- Closes the open side of an upright electronics box on a 3D printer and lets out about 8 W of heat.
- Box rim: 94 deep and 120 high, its two rear corners rounded by 6. Datum: lower front corner; y rear, z up.
- Four posts with 2.6 pilot holes, at y = 6 and 88, z = 6 and 114.
- A bundle of leads, 7 across in spiral wrap, enters through the door at y = 36, z = 43. It is tied just inside and is already connected when the door goes on.
- The door must come off without unplugging the bundle.
- A moving motor, with a cable tie round it, passes 8 outside the rim.
- No load but handling. 30,000 a year.

The bundle decides the shape. A round hole would trap the door on its leads, so the 7.3 seat is open to the lower edge through a slot. The slot is 6 wide, narrower than the wrap: the bundle is squeezed through and then stays in its seat. The tie inside is wider than the seat and takes any pull.

Heat leaves by convection through 28 upright slots, each 22 × 3, in three rows. That is about 1,800 mm² of opening, low for cool air and high for warm. Two places in the lowest row stay closed, where slots would run into the seat.

The plate is 2 mm of ABS with the box's own outline. Four M3 thread-forming screws hold it, and with their 3 mm heads it stands 5 outside the rim, which leaves 3 to the passing motor's tie. It prints flat on its outer face.

The model, in CadQuery:

```python
"""Controller door."""

import cadquery as cq

M3_CLEAR = 3.4
BEAM_WRAP_D = 7
BOX_T = 36
BOX_D = 94
BOX_H = 120
BOX_WALL = 2
BOX_CORNER = 6
BOX_POSTS = [(y, z) for y in (6, BOX_D - 6) for z in (6, BOX_H - 6)]
BEAM_ENTRY = cq.Vector(-BOX_T, 36, 43)


def side(x):
    """A workplane with y to the right and z up, which extrudes toward +x."""
    return cq.Workplane("YZ", origin=(x, 0, 0))


def vent_slots(ys, zs, length):
    """Upright slots through a wall across x."""
    return (
        side(-2 * BOX_T)
        .pushPoints([(y, z) for y in ys for z in zs])
        .slot2D(length, 3, 90)
        .extrude(2 * BOX_T)
    )


door = (
    side(-BOX_WALL)
    .rect(BOX_D, BOX_H, centered=False)
    .extrude(BOX_WALL)
    .edges("|X and >Y")
    .fillet(BOX_CORNER)
)
door = door.cut(side(-BOX_WALL).pushPoints(BOX_POSTS).circle(M3_CLEAR / 2).extrude(BOX_WALL))

# the bundle in its wrap is pushed up the narrower slot into its seat
seat = (
    side(-BOX_WALL)
    .center(BEAM_ENTRY.y, BEAM_ENTRY.z)
    .circle(BEAM_WRAP_D / 2 + 0.15)
    .extrude(BOX_WALL)
)
entry = (
    side(-BOX_WALL)
    .center(BEAM_ENTRY.y, BEAM_ENTRY.z / 2)
    .rect(BEAM_WRAP_D - 1, BEAM_ENTRY.z)
    .extrude(BOX_WALL)
)
door = door.cut(seat).cut(entry)

vents = range(20, 75, 6)
door = door.cut(vent_slots(vents, (62, 90), 22))
door = door.cut(vent_slots([y for y in vents if abs(y - BEAM_ENTRY.y) > BEAM_WRAP_D], (34,), 22))

result = door
```
